Inside the shoulder joint of a robot arm, a Ø7.6 wire bundle runs along the axis while the hollow motor shaft spins round it at 3,200 rpm. Design the tube between them. It turns with the joint's output and also carries the output's encoder ring. Datum is the stop face in the aluminium carrier at its front, with a Ø27 bore 8.8 mm deep. From there rearward: the motor shaft's bore is Ø30.4 from 10 to 101.5 mm; a ball bearing 25 × 32 × 4 in the shaft supports the tube from 101.5 to 105.5; the encoder ring, bore Ø24, must have its front face at 111.5 and is held by an M2 set screw; a fixed circuit board with a Ø26 hole lies from 119.5 to 121.1. The tube must shield the wires past the board. It carries only bearing and encoder drag. Quantity: 500 a year.

Everything here is round and concentric, so I turn the tube from 6061, 122.5 mm long. Its front is Ø27.04, a press fit in the carrier, and its end stops on the datum face. That fixes every length behind it.

The middle is Ø28, which leaves 1.2 mm to the spinning shaft. It ends 1 mm before the ball bearing, so the tube never pushes on the bearing's ring. The journal is Ø24.98 and slides into the bearing. At 111.5 mm it steps down to Ø23.98, and that shoulder sets the encoder ring's position without any adjustment.

The same diameter runs on through the board with 1 mm of air and ends 1.4 mm past it. The bore is Ø22 throughout. It leaves 1 mm of wall under the encoder ring, and I would not go thinner beneath a set screw. Its rear edge is chamfered by 0.4 mm for the wires.

The model, in OpenSCAD:

```openscad
// Cable tube 40. z runs rearward; the datum, the carrier's stop face, lies at z = 49.

$fn = 96;

PRESS = 0.02;  // a side, on a pressed seat
RING_FIT = 0.01;  // a side, where the tube slides into the ball bearing and the encoder ring
BEARING_W = 7;
REAR_WALL = 10;
TUBE_BEARING_W = 4;
STANDOFF_L = 14;
OUTPUT_RING_Z = 6;
BOARD_T = 1.6;
CARRIER_TUBE_SEAT = 10;
CUP_PLATE_T = 1.5;

spline_w = 17;
hub_t = 16;
output_t = 21.4;
tube_r = 14;
tube_bore_r = 11;
tube_journal_r = 12.5;
stack = 25;
overhang = 6;
brake_l = 19;
cup_l = 28.6;  // from the gear's output face to the circular spline

output_ring_r = tube_journal_r - 0.5;
z_output = hub_t + output_t;
z_spline = z_output + cup_l;
z_motor = z_spline + spline_w;
z_seal = z_motor + 1;
z_plate = z_seal + CUP_PLATE_T;
z_stack = z_plate + 1 + overhang;
z_stack_end = z_stack + stack;
z_wall = z_stack_end + overhang + 2;
z_brake = z_wall + REAR_WALL;
z_rings = z_brake + brake_l;
z_tube_bearing = z_rings - TUBE_BEARING_W;
z_board = z_rings + STANDOFF_L;

function xy(p) = [p[0], p[1]];

// A closed outline in which each corner [r, z, c] is broken by c.
function chamfered(points) =
    let (n = len(points))
    [for (i = [0 : n - 1])
        let (point = points[i], corner = xy(point),
             before = xy(points[(i + n - 1) % n]), after = xy(points[(i + 1) % n]))
        each len(point) == 2
            ? [corner]
            : [for (other = [before, after])
                corner + (other - corner) * point[2] / norm(other - corner)]];

module cable_tube_profile() {
    start = z_spline - BEARING_W - CARRIER_TUBE_SEAT;
    end = z_board + BOARD_T + 1.4;
    seat = tube_r - 0.5 + PRESS;
    journal = tube_journal_r - RING_FIT;
    ring_seat = output_ring_r - RING_FIT;
    front = z_spline - BEARING_W;
    back = z_tube_bearing - 1;
    shoulder = z_rings + OUTPUT_RING_Z;

    polygon(chamfered([
        [tube_bore_r, start],
        [seat, start, 0.3],
        [seat, front],
        [tube_r, front],
        [tube_r, back],
        [journal, back],
        [journal, shoulder, 0.1],
        [ring_seat, shoulder],
        [ring_seat, end, 0.2],
        [tube_bore_r, end, 0.4]
    ]));
}

rotate_extrude() cable_tube_profile();
```
